On the front of our toy tank's turret sits a bracket for a lit tracking dome and two sights. That bracket is yours.

Datum: the flat turret face it stands on, at the middle of a window 6.9 wide and 9.3 high through a wall about 1.4 thick. The face is the floor of a shallow recess, 15.6 wide, from 5.9 below to 5.2 above the datum; 2.8 ahead you are out of it.

The dome is a hollow half sphere, 14.4 outside and 12.2 inside, its rim facing back, 12.4 ahead and 1.2 above. A 3 mm LED with a 3.8 flange shines into it along its axis; LED and leads come through the window from behind. The sights are 4.4 deep and glue flat to the left and right sides, with 1.4 pegs, 1.2 long, 7.0 ahead, at 2.0 above and 2.4 below. Keep their outer faces within 9 of the middle.

Children may lift the 150 g tank by the dome. 100,000 a year.

I make it a hollow box, 8 wide, so the sights' outer faces end 8.4 from the middle. A plug of 6.8 x 9.2 goes 1.4 into the turret's window and is glued. Lifting by the dome's tip gives 1.5 N x 19.6 = 29 N·mm; on the plug's hollow section of 71 mm³ that is 0.4 MPa, so the glue matters more than the plastic.

At the front a disc 14.4 across carries the dome's rim, and a spigot 12.1 across centres it. The box's hollow, 4.4 x 6.8 at the plug, runs forward to this disc. The LED slides in from behind until its flange stops there, with its body in a 3.06 hole.

The sights' holes are 1.5 across and open into the hollow. Once past the recess the box steps up into two fins, and a thin upright rib stands on each side: surface detail.

ABS glues well. The injection mould parts along the middle plane, and one slide from behind forms the hollow and the lamp's seat.

The model, in OpenSCAD:

```openscad
// Dome mount. The origin lies on the turret's axis at the height of the deck; -x points ahead and z up, and the brief's datum is at (-13.6, 0, 14.2).

$fn = 96;
eps = 0.01;

LEFT = -1;
RIGHT = 1;
SIDES = [LEFT, RIGHT];
PEG_HOLE = 1.5;
TURRET_FRONT = -16.3;
BROW_Z = 20.3;
RECESS_X = -13.6;
DOME_X = -26;
DOME_Z = 15.4;
DOME_D = 14.4;
MOUNT_HALF = 4;
MOUNT_Z = [8.8, 19.1];
MOUNT_PLUG = [6.8, 9.2];
MOUNT_PLUG_Z = 14.2;
SIGHT_X = -20.6;
SIGHT_DRUM_Z = 17;
SIGHT_POT_Z = 11.8;

low = MOUNT_Z[0];
high = MOUNT_Z[1];
middle = MOUNT_PLUG_Z;
r = DOME_D / 2;
side = [
    [DOME_X + 0.5, low], [RECESS_X, low], [RECESS_X, high],
    [TURRET_FRONT - 0.4, high], [TURRET_FRONT - 0.4, BROW_Z],
    [-20.4, BROW_Z], [-20.4, 23], [-22, 23], [-22, 20.9],
    [-23.4, 20.9], [-23.4, 23.2], [DOME_X + 0.5, 23.2]
];

function slope(angle) = tan(angle);

function unit(v) = v / norm(v);

// Moves every edge of a counterclockwise outline inwards by d.
function inset(points, d) =
    let (n = len(points))
    [for (i = [0 : n - 1])
        let (a = unit(points[i] - points[(i + n - 1) % n]),
             b = unit(points[(i + 1) % n] - points[i]))
        points[i] + d * (b - a) / cross(a, b)];

// Extrudes an outline to both sides of z = 0, narrowing by the draft.
module prism(points, half, draft) {
    n = len(points);
    tip = inset(points, half * slope(draft));
    polyhedron(
        points = concat(
            [for (p = tip) [p[0], p[1], -half]],
            [for (p = points) [p[0], p[1], 0]],
            [for (p = tip) [p[0], p[1], half]]
        ),
        faces = concat(
            [[for (i = [0 : n - 1]) i]],
            [[for (i = [n - 1 : -1 : 0]) 2 * n + i]],
            [for (k = [0, 1], i = [0 : n - 1])
                let (j = (i + 1) % n)
                [k * n + i, (k + 1) * n + i, (k + 1) * n + j, k * n + j]]
        )
    );
}

// Rectangular pad, centred on z and narrowing by the draft.
module pad(length, width, depth, draft) {
    t = 2 * depth * slope(draft);
    linear_extrude(height = depth, scale = [(length - t) / length, (width - t) / width])
        square([length, width], center = true);
}

// Rounded pocket going up from z = 0, narrowing by the draft.
module pocket(length, width, depth, draft, r) {
    hull()
        for (u = SIDES, v = SIDES)
            translate([u * (length / 2 - r), v * (width / 2 - r), -eps])
                cylinder(h = depth + eps, r1 = r + eps * slope(draft), r2 = r - depth * slope(draft));
}

module dome_mount() {
    difference() {
        union() {
            rotate([90, 0, 0])
                prism(side, MOUNT_HALF, 0.7);

            translate([DOME_X, 0, DOME_Z])
                rotate([0, 90, 0])
                    rotate_extrude()
                        polygon([[0, -0.9], [r - 1.3, -0.8], [r - 1.15, 0], [r, 0], [r - 0.1, 1], [0, 1.15]]);

            for (s = SIDES)
                translate([SIGHT_X - 2.9, s * (MOUNT_HALF - 0.1), (low + 0.3 + BROW_Z - 0.1) / 2])
                    rotate([-s * 90, 0, 0])
                        pad(0.8, BROW_Z - low - 0.4, 0.7, 5);

            translate([RECESS_X - 0.2, -MOUNT_PLUG[0] / 2, middle - MOUNT_PLUG[1] / 2])
                cube([1.6, MOUNT_PLUG[0], MOUNT_PLUG[1]]);
        }

        // Hollow, with the seat of the red lamp and holes for the sights
        translate([RECESS_X + 1.4, 0, middle])
            rotate([0, -90, 0])
                pocket(MOUNT_PLUG[1] - 2.4, MOUNT_PLUG[0] - 2.4, RECESS_X + 1.4 - DOME_X - 0.9, 0.6, 0.5);

        translate([DOME_X + 1, 0, DOME_Z])
            rotate([0, -90, 0])
                cylinder(h = 2, d = 3.06);

        for (z = [SIGHT_DRUM_Z - 0.8, SIGHT_POT_Z])
            translate([SIGHT_X, 0, z])
                rotate([90, 0, 0])
                    cylinder(h = 2 * (MOUNT_HALF + eps), d = PEG_HOLE, center = true);
    }
}

dome_mount();
```
